- Encloses a robot joint's motor, holds its rear bearing and carries its brake.
- Datum: the plate it stands on, z = 0. The plate has an Ø86 rim 3 mm high, and four M3 threads, 6.6 mm deep, on an 81 mm circle, first at 45°.
- Stator Ø76 from z = 5.5 to 27.5. Its Ø72 windings reach from z = 1 to 32.
- Rear bearing 30 x 37 x 4 mm from z = 32.5, with a wave washer behind it that works at 1.3 mm height and pushes with 50 N.
- The brake seats at z = 39 with three M3 screws on a 67 mm circle, first at 15°. The Ø30 shaft goes on through it.
- Three motor leads leave sideways at -10°.
- The whole must pass a Ø90 bore.
- Peak motor torque 5.4 N m, brake 2 N m. The motor's heat must get out.
- 1,500 a year.

Stator and bearing must share one axis, and the stator's heat leaves through the wall. A cup turned from 6061-T6 serves both.

The stator is bonded in a 76.05 mm bore against a shoulder at z = 27.5. Behind it the bore is Ø74, clear of the windings. The 6 mm end wall holds the bearing in a Ø37 seat. A lip behind the seat leaves exactly 1.3 mm for the wave washer. Three threads through the same wall take the brake.

The outside is Ø85.97, to fit the plate's rim, so the wall is 5 mm. The four long screw holes run inside that wall with only 0.8 mm of metal on either side, so they need careful drilling. Notches 4.5 mm deep take the heads. With them, M3 x 40 screws enter the plate by 5.5 mm; from the end face it would be 1 mm.

A window 14 mm wide and 11 mm deep opens the winding space for the leads.

The model, in CadQuery:

```python
"""Large motor case."""

import cadquery as cq

FIT = 0.03  # clearance of pilots, off the shaft
BOND = 0.05  # glue gap of bonded seats
LEAD_IN = 0.4
GAP = 1  # between parts that turn past each other

# Motor, its shaft and case
stator_d, stator_width, winding, stator_rim = 76, 22, 4.5, 2
rear_bore, rear_d, rear_width = 30, 37, 4
wave_width = 1.3
case_d, case_wall = 86, 6
case_bolts_count, case_bolts_pcd, case_bolts_start, case_bolts_clear = 4, 81, 45, 3.4
notch_w, notch_h = 6.5, 4.5  # for the heads of these
window_w, window_h, window_x = 14, 11, 34  # way out for the motor's leads
lead_angle = -10
# Brake
brake_bolts_m, brake_bolts_count, brake_bolts_pcd, brake_bolts_start = 3, 3, 67, 15

# Heights over the case's open end
shoulder = GAP + winding + stator_width
wall = shoulder + winding + GAP
end = wall + case_wall
bearing, room_d = wall - 0.5, stator_d - stator_rim
lip = bearing + rear_width + wave_width

seat_r, case_r, rear_r = (stator_d + BOND) / 2, (case_d - FIT) / 2, rear_d / 2

case = (
    cq.Workplane("XZ")
    .polyline([
        (seat_r + LEAD_IN, 0),
        (case_r - LEAD_IN, 0),
        (case_r, LEAD_IN),
        (case_r, end - LEAD_IN),
        (case_r - LEAD_IN, end),
        (rear_bore / 2 + 1, end),
        (rear_bore / 2 + 1, lip),
        (rear_r, lip),
        (rear_r, wall + LEAD_IN),
        (rear_r + LEAD_IN, wall),
        (room_d / 2, wall),
        (room_d / 2, shoulder),
        (seat_r, shoulder),
        (seat_r, LEAD_IN),
    ])
    .close()
    .revolve(360, (0, 0), (0, 1))
)

# Screw holes
case = (
    case.faces(">Z").workplane(origin=(0, 0, end))
    .polarArray(case_bolts_pcd / 2, case_bolts_start, 360, case_bolts_count)
    .circle(case_bolts_clear / 2)
    .cutThruAll()
)
case = (
    case.faces(">Z").workplane(origin=(0, 0, end))
    .polarArray(brake_bolts_pcd / 2, brake_bolts_start, 360, brake_bolts_count)
    .circle(brake_bolts_m / 2)
    .cutThruAll()
)

# Window for the leads
window = (
    cq.Workplane("XY")
    .box(case_d / 2, window_w, window_h, centered=(False, True, False))
    .edges("|Z").fillet(3.5)
    .translate((window_x, 0, end - window_h))
    .rotate((0, 0, 0), (0, 0, 1), lead_angle)
)
case = case.cut(window)

# Notches for the screw heads
case = (
    case.faces(">Z").workplane(origin=(0, 0, end))
    .polarArray((case_bolts_pcd + notch_w) / 2, case_bolts_start, 360, case_bolts_count)
    .slot2D(2 * notch_w, notch_w)
    .cutBlind(-notch_h)
)

result = case
```
